Holds the adjustable shock absorber that ends the outward stroke of an air slide table. Coordinates: x from the centre plane, y back from the body's front face, z from the table top down to the base at z = 30.

- Body seat: a face at x = 24.5, 0.5 mm deep, from y = 2 to 13, with M4 threads 6.1 mm deep at y = 7.5, z = 17.5 and 25.
- Absorber: M8x1 thread, axis along y at x = 33, z = 6.5. It is screwed in or out to set the stroke and locked by a nut, 11 mm across flats, at the front.
- The table slides past with its edge at x = 25, between z = 0 and 10.8.
- Stay between the table-top and base planes.
- The absorber pushes forward with 192 N at each stroke.
- 3,000 a year.

The absorber sits beside the table, but the screws are lower down in the body, so the bracket is a head above a foot. At this volume it is milled from 6061-T6 flat bar and anodised; a casting die wouldn't pay for so small a part.

The head starts at x = 26, 1 mm clear of the table, and is 14 mm wide. That leaves 3 mm either side of the M8 thread. The 11 mm thickness fills the seat and gives the absorber eleven turns.

The foot's edges stay square so that they bear on the full 0.5 mm seat wall. Over about 15 mm of height, 192 N gives 26 MPa on average; the screws hold the bracket against twisting. A 4.5 mm radius eases the step from foot to head.

The two screw heads need 7.5 mm counterbores at 7.5 mm pitch, which would just touch. One long recess, 4.5 mm deep, replaces them.

CAD program (CadQuery, mm):

```python
"""Side bracket. Its front face lies at y = 0. The foot's edges stay square, to bear on the wall of the body's seat."""

import cadquery as cq

WIDTH = 50
SLIP = 0.1
CLEARANCE = {2: 2.4, 4: 4.5}
THREAD_MOUTH = 0.15  # countersink beyond the major radius
M4_COUNTERBORE = 7.5
KEY_DEPTH = 0.5  # the body's seat for this bracket
KEY_X = WIDTH / 2 - KEY_DEPTH
BRACKET_TOP, BRACKET_BOTTOM, BRACKET_HEAD_CORNER, BRACKET_CORNER = 0.5, 29.5, 1.5, 0.8
BRACKET_SCREW_ZS = (17.5, 25)
RECESS_LEN = BRACKET_SCREW_ZS[1] - BRACKET_SCREW_ZS[0] + M4_COUNTERBORE
ABSORBER_X, ABSORBER_Z = 33, 6.5
SIDE_T = 11
SIDE_REACH = 15.5
SIDE_HEAD_W = 14
SIDE_EDGE = 0.5
SIDE_STEP_Z, SIDE_ROOT_R = 13.5, 4.5
SIDE_SCREW_SINK = 4.5
ABSORBER_D = 8


def side_bracket_blank():
    """The foot sits in the body's seat, and the head stands clear of the table."""
    inner = outer - SIDE_HEAD_W
    root_z = SIDE_STEP_Z - (inner - KEY_X)
    points = [(inner, BRACKET_TOP), (outer, BRACKET_TOP), (outer, BRACKET_BOTTOM), (KEY_X, BRACKET_BOTTOM),
              (KEY_X, SIDE_STEP_Z), (inner, root_z)]
    return (
        cq.Workplane("XZ")
        .polyline(points)
        .close()
        .extrude(-SIDE_T)
        .edges("|Y and <Z")
        .chamfer(BRACKET_HEAD_CORNER)
        .edges("|Y and >X and >Z")
        .chamfer(BRACKET_CORNER)
        .edges(cq.selectors.NearestToPointSelector((inner, SIDE_T / 2, root_z)))
        .fillet(SIDE_ROOT_R)
    )


outer = KEY_X + SIDE_REACH
bracket = (
    side_bracket_blank()
    .faces("|Y")
    .edges()
    .filter(lambda e: e.Center().x > KEY_X + SLIP)
    .chamfer(SIDE_EDGE)
)

# absorber thread, countersunk at both ends
bracket = (
    bracket.copyWorkplane(cq.Workplane("XZ"))
    .pushPoints([(ABSORBER_X, ABSORBER_Z)])
    .hole(ABSORBER_D)
    .faces("|Y")
    .edges("%CIRCLE")
    .edges(cq.selectors.RadiusNthSelector(0))
    .chamfer(THREAD_MOUTH)
)

# one long counterbore for the pair of bracket screws
bracket = (
    bracket.copyWorkplane(cq.Workplane("YZ", origin=(outer, 0, 0)))
    .pushPoints([(SIDE_T / 2, sum(BRACKET_SCREW_ZS) / 2)])
    .slot2D(RECESS_LEN, M4_COUNTERBORE, 90)
    .cutBlind(-SIDE_SCREW_SINK)
    .copyWorkplane(cq.Workplane("YZ", origin=(outer, 0, 0)))
    .pushPoints([(SIDE_T / 2, z) for z in BRACKET_SCREW_ZS])
    .hole(CLEARANCE[4])
)

result = bracket
```
